The pilot's camera on a drone is a small bullet: a stem 12 mm in diameter and 14 mm long behind a 13 mm head. It must be held square to the front of a printed nylon housing and brought about 10 mm forward of it. With the housing's front face as datum, there is a round pocket 22.3 mm in diameter and 4.5 mm deep. The camera's lead leaves through a hole in the pocket's floor, so the stem must stop short of that floor. A decorative groove rings the pocket, and the face is free inside 33 mm. The camera weighs 8 g, so loads are slight even in a hard landing, but rain strikes the front. The yearly need is 100.

The job is to line up two round things on one axis, so I turn the barrel from 6061 in one piece and anodise it.

A 22 mm spigot, 4 mm long, drops into the pocket and stops 0.5 mm above the floor. The flange behind the front is 30 mm in diameter: it squares the barrel on the face, stays inside the groove and gives a 4 mm wide ring for glue, which also keeps rain out.

One 12.1 mm bore runs right through for the stem, with a thin glue line. The barrel stands 10 mm proud, so with the 4 mm spigot the bore is 14 mm long and holds the stem over its full length. The front is bevelled down to a 20 mm face, on which the camera's 13 mm head rests.

The model, in build123d:

```python
"""Block lens barrel."""

import math
from build123d import *

def outline(points, radii, setback=False):
    """A closed wire through corners, each rounded by an arc of its radius, or blended over that length."""
    corners, edges = [], []
    for k, (point, r) in enumerate(zip(points, radii)):
        a, b = (points[k - 1] - point).normalized(), (points[(k + 1) % len(points)] - point).normalized()
        half = math.radians(a.get_angle(b)) / 2
        reach = r if setback else r / math.tan(half)
        corners.append((point + a * reach, point + (a + b).normalized() * (r / math.sin(half) - r), point + b * reach))
    for (start, middle, end), following, point, r in zip(corners, corners[1:] + corners[:1], points, radii):
        if r:
            edges.append(Edge.make_bezier(start, point, end) if setback else Edge.make_three_point_arc(start, middle, end))
        if (end - following[0]).length > 1e-6:
            edges.append(Edge.make_line(end, following[0]))
    return Wire(edges)


def flat(points):
    """A face in XY from corners (u, v) or (u, v, radius)."""
    area = sum(a[0] * b[1] - b[0] * a[1] for a, b in zip(points, points[1:] + points[:1]))
    points = points if area > 0 else points[::-1]
    return Face(outline([Vector(*p[:2]) for p in points], [p[2] if len(p) > 2 else 0 for p in points]))


def lathed(outside, bore=None):
    with BuildPart() as piece:
        with BuildSketch(Plane.XZ):
            add(flat([*outside, *(bore[::-1] if bore else [(0, outside[-1][1]), (0, outside[0][1])])]))
        revolve(axis=Axis.Z)
    return piece.part


BLOCK_BARREL = ([(10, 10), (14, 9), (15, 8), (15, 0), (11, 0), (11, -3.7), (10.7, -4)], [(6.05, 10), (6.05, -4)])

result = lathed(*BLOCK_BARREL)
```
